A solar module needs 1,000,000 side rails a year, each 1722 mm long, to hold its glass and bolt it to two cross rails. From the outer face, the 4.5 mm laminate starts 3 mm in, with 0.5 mm of silicone on both faces, and the cells 16 mm in; clamps for 30 mm frames reach 10 mm over the front, and M8 bolts with 16 mm washers sit 22 mm in, 990 or 1150 mm apart about mid-length. The ends meet the short rails at 45° on toothed keys, 10.6 x 17.6 mm, notched 28.3 mm from the corner, which bond the frame to an M4 earth screw; wind bends the rail by 161 N·m at the bolts, snow would by 2.25 times that if the laminate did not rest on the cross rails, and rain must drain for 25 years at -40 to +85 °C.

Groove, lip, chamber and flange run the whole length, so the rail is extruded in aluminium 6061-T6, anodised against weather, then mitred and pierced.

A 5.5 mm groove takes laminate and silicone. The 11 mm lip covers the clamps' reach and ends 5 mm short of the cells. Behind the groove, a closed chamber of 10.4 x 18 mm resists twist and takes the keys, whose teeth bite 0.2 mm through the anodising. A 1.5 mm dimple near each end locks into the key's notch. It is drawn as assembled, but must be pressed only once the key is in: it leaves 8.9 mm of the chamber's width, too little for the key to pass.

The rear flange is 30 mm wide, so the washers seat beside the chamber, over four 9 x 14 mm slots. At a slot the section modulus is 1088 mm³: 161 N·m / 1088 mm³ = 148 MPa, against a yield of about 240. Snow would give 333 MPa, so its rating depends on the cross rails.

Four 8 x 4 mm drains serve chamber and flange. Two 5 mm holes offer a place for the earth screw.

The part in CadQuery (millimetres):

```python
"""Long rail."""

import cadquery as cq

LENGTH = 1722
DEPTH = 30
GLASS_T = 3.2
FILM_T = 0.5
BACKSHEET_T = 0.3
LIP = 11  # stands clear of the stock cells, so as not to shade them
WALL, LIP_T, SHELF, SHELF_T, FLANGE, FLANGE_T = 1.3, 3, 13, 1.5, 30, 2
EDGE_R, CORNER_BREAK, BOND = 0.4, 0.8, 0.5
SLOT_L, SLOT_W, SLOT_SPANS, SLOT_IN = 14, 9, (990, 1150), 22  # M8 bolts into two cross rails, at either span
EARTH_D, EARTH_SPAN = 5, 200  # for an M4 earth screw and toothed washer
DRAIN_L, DRAIN_W, DRAIN_END, DRAIN_IN = 8, 4, 60, (6.5, 15.5)  # from the chamber, and from the gutter inside it
STAKE_X, STAKE_R, STAKE_H = 27, 3.5, 1.5  # a dimple near each end, pressed into the key's notch once the key is in
Z_GLASS = LIP_T + BOND
Z_FUSED = Z_GLASS + GLASS_T + FILM_T  # where the two films meet, in the middle of the cells
Z_BACKSHEET = Z_FUSED + FILM_T
Z_BACK = Z_BACKSHEET + BACKSHEET_T
Z_SHELF = Z_BACK + BOND
Z_CHAMBER = Z_SHELF + SHELF_T
CHAMBER_H = DEPTH - FLANGE_T - Z_CHAMBER
RAIL_OUTLINE = [(0, 0), (LIP, 0), (LIP, LIP_T), (WALL, LIP_T), (WALL, Z_SHELF), (SHELF, Z_SHELF), (SHELF, DEPTH - FLANGE_T),
                (FLANGE, DEPTH - FLANGE_T), (FLANGE, DEPTH), (0, DEPTH)]
RAIL_CHAMBER = [(WALL, Z_CHAMBER), (SHELF - WALL, Z_CHAMBER), (SHELF - WALL, DEPTH - FLANGE_T), (WALL, DEPTH - FLANGE_T)]
SLOTS = [(i * span / 2, SLOT_IN) for span in SLOT_SPANS for i in (-1, 1)]
EARTH_HOLES = [(i * EARTH_SPAN / 2, SLOT_IN) for i in (-1, 1)]


def drains(length):
    return [(i * (length / 2 - DRAIN_END), y) for i in (-1, 1) for y in DRAIN_IN]


length = LENGTH

bar = (
    cq.Workplane("YZ", origin=(-length / 2, 0, 0))
    .polyline(RAIL_OUTLINE).close()
    .polyline(RAIL_CHAMBER).close()
    .extrude(length)
    .edges("|X").fillet(EDGE_R)
)

# mitred ends with their sharp outer corners broken
half_plan = [
    (length / 2 - CORNER_BREAK, 0),
    (length / 2 - CORNER_BREAK / 2, CORNER_BREAK / 2),
    (length / 2 - FLANGE, FLANGE),
]
plan = half_plan + [(-x, y) for x, y in reversed(half_plan)]
bar = bar.intersect(cq.Workplane("XY").polyline(plan).close().extrude(DEPTH))

for end in (-1, 1):
    x, z = end * (length / 2 - WALL - STAKE_X), Z_CHAMBER + CHAMBER_H / 2
    bump, dimple = [
        cq.Solid.makeCone(STAKE_R, STAKE_R - STAKE_H, STAKE_H, cq.Vector(x, y, z), cq.Vector(0, -1, 0))
        for y in (SHELF - WALL, SHELF)
    ]
    bar = bar.union(bump).cut(dimple)

openings = (
    cq.Workplane("XY", origin=(0, 0, DEPTH))
    .pushPoints(drains(length)).slot2D(DRAIN_L, DRAIN_W)
    .pushPoints(SLOTS).slot2D(SLOT_L, SLOT_W)
    .pushPoints(EARTH_HOLES).circle(EARTH_D / 2)
    .extrude(-FLANGE_T)
)

result = bar.cut(openings)
```
